The turret joins a robot's turning axis to its shoulder. Datum: that axis at the reducer's top face; x forward, y left, z up.

- Below: reducer spigot 208 x 7 mm, fourteen M8 on 230. Inside, a 160 mm gear, z 17 to 38 with its screws, and a fixed 60 mm tube to z 65, on which a 60 x 75 x 8 mm shaft seal runs.
- Motor 1, shaft down, at (0, 100), face z 75; pinion 48 mm.
- Shoulder axis x 150, z 228. Reducer seat y −118: pilot 186 x 45, sixteen M8 on 204. Motor 2 face y −10.
- Both motors: pilot 110 x 5, four M8 on 145.
- Stop block 28 x 48 mm, opposite 76 degrees, radius 148 to 196, top z 11: 31 kN sideways.
- Two 28 kN dampers, M10 studs: (−30, −79, 79) upward; (97, −98, 31) forward.
- A 26 mm cable bundle leaves rightward; its clamp has an M8 stud at (16, −78, 65).
- A cover and guard screw on.

Shoulder peak 3,060 N m. Coolant mist. 200 yearly.

Two drives at right angles, a gear chamber and three crash points have to hold together in one stiff piece. That is a casting, and the blows ask for ductile iron. It is sand cast in a core package, then both reducer seats and both motor seats are milled.

A round table, 256 mm across, sits on the lower reducer. Its 170 mm chamber clears the gear by 5 mm, and a 56 mm pocket beside it takes the pinion.

The shoulder is a 236 mm drum on the right. Its reducer and motor face each other across a 52 mm solid wall with a 60 mm bore for the drive. A web and a 30 mm fin carry the drum down to the table, and an 84 x 120 mm window lets the cables out.

The stop block is let 8 mm into its lug, so the slot's wall takes the sideways push and the screws only the tipping: 31 kN on 48 x 8 mm is 81 MPa. Threaded lugs serve for lifting. The drum's M12 thread for a lifting eye is 24 mm deep, because a DIN 580 eye's shank is 20.5: in a 19 mm thread the collar would stand 1.5 mm off and a slanting pull would bend the shank. The boss is faced 2 mm below its cast top, which gives the 30 mm collar a full seat; the cast top's rounded edge leaves a flat of only 26 mm. The three lugs' M12 threads look sideways and are 15 mm deep. They take sling plates, bolted on with 12 mm of thread engaged, and never eyes: an eye would stand 5.5 mm off there, and the upward pull would bend its shank.

CAD program (CadQuery, mm):

```python
"""Turret. Here z = 0 lies 297 mm below the brief's datum; x and y are the same."""

import math
import cadquery as cq

PITCH = {3: 0.5, 4: 0.7, 5: 0.8, 6: 1, 8: 1.25, 10: 1.5, 12: 1.75, 16: 2, 30: 2, 90: 2}  # M30 and M90 are fine threads
CLEARANCE = {3: 3.4, 4: 4.5, 5: 5.5, 6: 6.6, 8: 9, 10: 11, 12: 13.5, 16: 17.5}
COUNTERBORE = {3: 6.5, 4: 8, 5: 10, 6: 11, 8: 14, 10: 18, 12: 20, 16: 36}


def point(axis, level, u=0, v=0):
    """The point at a level along an axis; u, v are (y, z) across x, (x, z) across y and (x, y) across z."""
    return cq.Vector(*{"x": (level, u, v), "y": (u, level, v), "z": (u, v, level)}[axis])


def polar(r, angle, at=(0, 0)):
    return at[0] + r * math.cos(math.radians(angle)), at[1] + r * math.sin(math.radians(angle))


def ring(d, count, first=0, at=(0, 0)):
    return [polar(d / 2, first + k * 360 / count, at) for k in range(count)]


def grid(us, vs):
    return [(u, v) for u in us for v in vs]


def both(size):
    return -size, size


def mirrored(half):
    """A whole outline from its right half, given from bottom to top."""
    return [*half, *((-p[0], *p[1:]) for p in reversed(half))]


class Screws:
    """A pattern of screws: the holes in both pieces and the screws' places all come from it."""

    def __init__(self, size, face, level, spots, grip, sunk=0):
        self.size = size
        self.face = face  # the way the heads look
        self.level = level  # where the heads bear
        self.spots = spots
        self.grip = grip  # from there to the tapped piece
        self.sunk = sunk  # depth of the counterbore

    @property
    def d(self):
        return int(self.size.split("M")[1].split("x")[0])

    @property
    def length(self):
        return int(self.size.split("x")[1])

    @property
    def thread(self):
        return self.length - self.grip + math.ceil(1.6 * PITCH[self.d])


J2_OUT = 150
J2_UP = 525
J2 = (J2_OUT, J2_UP)
CLAMP_BOSS = 24


class Motor:
    def __init__(self, flange, pilot, pilot_h, circle):
        self.flange = flange
        self.pilot = pilot
        self.pilot_h = pilot_h
        self.circle = circle


class Reducer:
    def __init__(self, outer, pilot, pilot_l):
        self.outer = outer
        self.pilot = pilot
        self.pilot_l = pilot_l


MAIN_MOTOR = Motor(14, 110, 5, 145)
RUN = 0.05  # running clearance
J1_CASE_Z = (240, 297)
J1_SPIGOT = 208
J1_MOTOR_AT, J1_MOTOR_Z = (0, 100), 372
GUIDE_D = 60
J1_SEAL = (GUIDE_D, 75, 8)
J1_CASE_SCREWS = Screws("ISO4762 M8x60", "-z", J1_CASE_Z[0] + 9, [s for s in ring(230, 16) if abs(s[0]) > 1], 48, 9)
J1_MOTOR_SCREWS = Screws("ISO4762 M8x25", "+z", J1_MOTOR_Z + MAIN_MOTOR.flange, ring(MAIN_MOTOR.circle, 4, 45, J1_MOTOR_AT), MAIN_MOTOR.flange)
TABLE_R, TABLE_TOP_R, TABLE_Z = 128, 108, (J1_CASE_Z[1], 322, 350)
GEAR_ROOM_D, GEAR_ROOM_Z, SPIGOT_DEPTH, PINION_ROOM = 170, 340, 9, 56
SHOULDER_R, SHOULDER_Y, SHOULDER_WALL_Y, SHOULDER_BORE = 118, (-118, -10), -62, 60
TURRET_WEB = [(42, 335), (110, 300), (160, 312, 20), (257, 474), (J2_OUT, J2_UP), (42, 560)]
TURRET_FIN = [(-100, 335), (60, 335), (110, 632), (-70, 548, 20), (-100, 482, 20)]
TURRET_FIN_Y, HARNESS_WINDOW = -40, (84, 120, 410)  # width, height, middle
TURRET_SADDLE = [(50, 340), (92, 340), (135, 420), (60, 470)]
MOTOR_PAD = mirrored([(12, 317, 10), (48, 342, 10), (67, 350, 4), (67, J1_MOTOR_Z)])
MOTOR_PAD_Y = (35, 167)
LUG_Y, LUG_Z, LUG_X, LUG_W = 134, (300, 326), 59, 28
SLING_LUGS = {"+y": both(LUG_X), "-y": [LUG_X]}  # on the right, the stop block's lug stands in the place of the rear one
REAR_LUG, FRONT_LUG = (-172, 28, 320, 350), [(120, 312), (200, 312, 4), (214, 346, 4), (120, 346)]
REAR_BOSS = (36, 305, (-140, 0))
J2_REDUCER = Reducer(221, 186, 45)
J2_CASE_SCREWS = Screws("ISO4762 M8x25", "-y", SHOULDER_Y[0] - 11, ring(204, 16, 11.25, J2), 11, 9)
J2_MOTOR_SCREWS = Screws("ISO4762 M8x25", "+y", SHOULDER_Y[1] + MAIN_MOTOR.flange, ring(MAIN_MOTOR.circle, 4, 45, J2), MAIN_MOTOR.flange)
SLING_HOLES = [Screws("ISO4762 M12x12", face, LUG_Y if face == "+y" else -LUG_Y, grid(xs, [313]), 0) for face, xs in SLING_LUGS.items()]
EYE_THREAD, EYE_BOSS = Screws("ISO4762 M12x21", "+z", J2_UP + SHOULDER_R - 5, [(J2_OUT + 48, -36)], 0), 32  # for a DIN 580 lifting eye
EYE_FACING = (36, 2)  # across and deep: it seats the eye's 30 mm collar
J1_GREASE = Screws("ISO4762 M8x10", "+y", MOTOR_PAD_Y[1], [(0, 334)], 0)
TURRET_CLAMP = Screws("ISO4762 M8x10", "+z", TABLE_Z[2] + 12, [(16, -78)], 0)
J2_GREASE = Screws("ISO4762 M8x10", "+y", SHOULDER_Y[1], [(J2_OUT, J2_UP + 80)], 0)
GUARD_T = 4
GUARD_SCREWS = Screws("ISO7380 M5x10", "+z", TABLE_Z[2] + GUARD_T, grid([-59], (-71, -83)), GUARD_T)  # in the solid rim round the J1 gear room
COVER_WALL = 3
SHOULDER_COVER_SCREWS = Screws("ISO7380 M5x12", "+y", SHOULDER_Y[1] + COVER_WALL, [(-93, 415), (-93, 470), (150, 626), (248, 490), (248, 560)], COVER_WALL)
J1_STOP_ANGLE = 76
BLOCK_SIDE = J1_STOP_ANGLE + 180
STOP_BLOCK = ((148, 196), 28)
STOP_BLOCK_Z = (273, 308)
STOP_LUG = (100, 200, 35)
STOP_LUG_Z = (300, 338)
STOP_BLOCK_SCREWS = Screws("ISO4762 M12x50", "+z", STOP_LUG_Z[1] - 2, grid((159, 185), [0]), STOP_LUG_Z[1] - 2 - STOP_BLOCK_Z[1], 2)
BUFFER_STUD = "ISO4762 M10x16"
BUFFER_BOSS = 36
J2_STOPS = [Screws(BUFFER_STUD, "+z", 376, [(-30, -79)], 0), Screws(BUFFER_STUD, "+x", 97, [(-98, 328)], 0)]
BUFFER_LUG = ((-114, -60), (308, 348), 50)


def plane(axis, level):
    return cq.Workplane({"x": "YZ", "y": "XZ", "z": "XY"}[axis], origin=point(axis, level).toTuple())


def travel(axis, start, end):
    """The signed length of an extrusion; the XZ plane looks along -y."""
    return start - end if axis == "y" else end - start


def outline(points, r=0):
    """A polygon; a point's third number, or else r, rounds its corner."""
    s = cq.Sketch().polygon([p[:2] for p in (*points, points[0])])
    for p in points:
        if radius := (p[2] if len(p) > 2 else r):
            s = s.reset().vertices(cq.selectors.NearestToPointSelector((*p[:2], 0))).fillet(radius)
    return s.reset()


def rect(us, vs, r=0):
    return outline([(us[0], vs[0]), (us[1], vs[0]), (us[1], vs[1]), (us[0], vs[1])], r)


def prism(axis, sketch, start, end):
    """Extrudes a sketch along an axis."""
    return plane(axis, start).placeSketch(sketch).extrude(travel(axis, start, end))


def rod(axis, d, start, end, *spots):
    return plane(axis, start).pushPoints(spots or [(0, 0)]).circle(d / 2).extrude(travel(axis, start, end))


def cone(axis, d1, d2, start, end, at=(0, 0)):
    return cq.Solid.makeCone(d1 / 2, d2 / 2, abs(end - start), point(axis, start, *at), point(axis, math.copysign(1, end - start)))


def drafted_boss(d, top, bottom, at):
    """An upright boss that widens downward by 2 degrees."""
    return cq.Workplane(obj=cone("z", d, d + 2 * (top - bottom) * math.tan(math.radians(2)), top, bottom, at))


def sink(screws, d, top, bottom):
    out = 1 if screws.face[0] == "+" else -1
    return rod(screws.face[1], d, screws.level + out * top, screws.level + out * bottom, *screws.spots)


def clearance(screws):
    holes = sink(screws, CLEARANCE[screws.d], 0, -screws.grip)
    return holes.union(sink(screws, COUNTERBORE[screws.d], screws.sunk + 1, 0))


def tapped(screws):
    return sink(screws, screws.d, -screws.grip, -screws.grip - screws.thread)


def lead_in(axis, d, level, way, at=(0, 0), c=0.5):
    """Chamfers the mouth of a bore that opens toward way."""
    return cq.Workplane(obj=cone(axis, d + 2 * c, d, level, level - way * c, at))


def on_block_side(body):
    return body.rotate((0, 0, 0), (0, 0, 1), BLOCK_SIDE)


def stop_lug():
    """Its end is parallel to the J2 seat: the casting stands on it while the J2 motor's face is milled."""
    (root, end, half), a = STOP_LUG, math.radians(J1_STOP_ANGLE)
    tips = [((end - side * math.cos(a)) / math.sin(a), side, 5) for side in both(half)]
    lug = prism("z", outline([(root, -half), *tips, (root, half)]), *STOP_LUG_Z)
    return on_block_side(lug.faces(">Z").edges().fillet(3))


def stop_block_slot():
    """In the turret's lug; it is open at the outer end."""
    (near, far), t = STOP_BLOCK
    return on_block_side(prism("z", rect((near - 7, far + 28), both(t / 2 + RUN), 6.5), STOP_LUG_Z[0], STOP_BLOCK_Z[1]))


def turret_casting():
    low, edge, top = TABLE_Z
    seat, face = SHOULDER_Y
    width, height, middle = HARNESS_WINDOW
    table = outline([(0, low), (TABLE_R, low), (TABLE_R, edge, 6), (TABLE_TOP_R, top, 6), (0, top)])
    body = (
        cq.Workplane("XZ").placeSketch(table).revolve(360, (0, 0, 0), (0, 1, 0))
        .union(rod("y", 2 * SHOULDER_R, face - 1, seat + 3, J2).faces("<Y").edges().fillet(4))
        .union(rod("y", J2_REDUCER.outer + 4, seat, seat + 4, J2))
        .union(prism("y", outline(TURRET_WEB), face - 1, SHOULDER_WALL_Y).faces("<Y").edges().fillet(6))
        .union(prism("y", outline(TURRET_FIN), face, TURRET_FIN_Y).faces("<Y").edges().fillet(5))
        .union(rod("y", 2 * SHOULDER_R - 4, face - 2, face, J2))
        .union(prism("y", outline(TURRET_SADDLE, 5), SHOULDER_WALL_Y + 10, seat + 22).faces("<Y").edges().fillet(4))
        .cut(prism("y", rect(both(width / 2), (middle - height / 2, middle + height / 2), 20), face, SHOULDER_WALL_Y))
        .union(rod("z", EYE_BOSS, EYE_THREAD.level - 30, EYE_THREAD.level + EYE_FACING[1], *EYE_THREAD.spots).faces(">Z").edges().fillet(3))
        .union(rod("z", J1_SEAL[1] + 18, top - 1, top + 4))
        .union(drafted_boss(CLAMP_BOSS, TURRET_CLAMP.level, top - 1, TURRET_CLAMP.spots[0]))
        .union(prism("y", outline(MOTOR_PAD), *MOTOR_PAD_Y))
        .union(rod("z", PINION_ROOM + 16, LUG_Z[0], top, J1_MOTOR_AT))
    )
    for holes in SLING_HOLES:
        for x, _ in holes.spots:
            body = body.union(prism("y", rect((x - LUG_W / 2, x + LUG_W / 2), LUG_Z, 5), 0, holes.level))
    body = (
        body
        .union(prism("z", rect((REAR_LUG[0], -100), both(REAR_LUG[1]), 10), REAR_LUG[2], REAR_LUG[3] - 1).faces("|Z").edges().fillet(3))
        .union(prism("y", outline(FRONT_LUG), SHOULDER_WALL_Y + 2, face - 6).faces("|Y").edges().fillet(3))
        .union(rod("z", REAR_BOSS[0], REAR_LUG[2] + 4, REAR_BOSS[1], REAR_BOSS[2]).faces("<Z").edges().fillet(3))
        .union(stop_lug())
        .union(drafted_boss(BUFFER_BOSS, J2_STOPS[0].level, edge, J2_STOPS[0].spots[0]))
        .union(prism("x", rect(*BUFFER_LUG[:2], 6), BUFFER_LUG[2], J2_STOPS[1].level))
    )
    # the rooms of both reducers and of the J1 gears
    return (
        body
        .cut(rod("z", J1_SPIGOT, low, low + SPIGOT_DEPTH))
        .cut(rod("z", GEAR_ROOM_D, low, GEAR_ROOM_Z))
        .cut(rod("z", GUIDE_D + 6, low, top + 10))
        .cut(rod("z", PINION_ROOM, low + SPIGOT_DEPTH, J1_MOTOR_Z, J1_MOTOR_AT))
        .cut(rod("y", J2_REDUCER.pilot, seat, seat + J2_REDUCER.pilot_l + 1, J2))
        .cut(rod("y", J2_REDUCER.pilot - 10, seat, SHOULDER_WALL_Y, J2))
        .cut(rod("y", SHOULDER_BORE, seat, face, J2))
    )


GREASE_WAYS = (MOTOR_PAD_Y[1] - J1_MOTOR_AT[1] - PINION_ROOM / 2 + 2, SHOULDER_Y[1] - SHOULDER_WALL_Y + 1)

seat, face = SHOULDER_Y
turret = (
    turret_casting()
    .cut(rod("z", J1_SEAL[1], GEAR_ROOM_Z, GEAR_ROOM_Z + J1_SEAL[2]))
    .cut(rod("z", MAIN_MOTOR.pilot, J1_MOTOR_Z, J1_MOTOR_Z - MAIN_MOTOR.pilot_h - 1, J1_MOTOR_AT))
    .cut(rod("y", MAIN_MOTOR.pilot, face, face - MAIN_MOTOR.pilot_h - 1, J2))
    .cut(rod("z", EYE_FACING[0], EYE_THREAD.level, EYE_THREAD.level + EYE_FACING[1] + 1, *EYE_THREAD.spots))
    .cut(lead_in("z", J1_SPIGOT, TABLE_Z[0], -1))
    .cut(lead_in("z", MAIN_MOTOR.pilot, J1_MOTOR_Z, 1, J1_MOTOR_AT))
    .cut(lead_in("y", J2_REDUCER.pilot, seat, -1, J2))
    .cut(lead_in("y", MAIN_MOTOR.pilot, face, 1, J2))
)
for screws in (J1_CASE_SCREWS, J1_MOTOR_SCREWS, J2_CASE_SCREWS, J2_MOTOR_SCREWS, SHOULDER_COVER_SCREWS, GUARD_SCREWS, J1_GREASE, J2_GREASE,
               TURRET_CLAMP, EYE_THREAD, *J2_STOPS, *SLING_HOLES):
    turret = turret.cut(tapped(screws))

result = (
    turret
    .cut(stop_block_slot())
    .cut(on_block_side(clearance(STOP_BLOCK_SCREWS)))
    .cut(sink(J1_GREASE, J1_GREASE.d - PITCH[8], 0, -GREASE_WAYS[0]))
    .cut(sink(J2_GREASE, J2_GREASE.d - PITCH[8], 0, -GREASE_WAYS[1]))
)
```
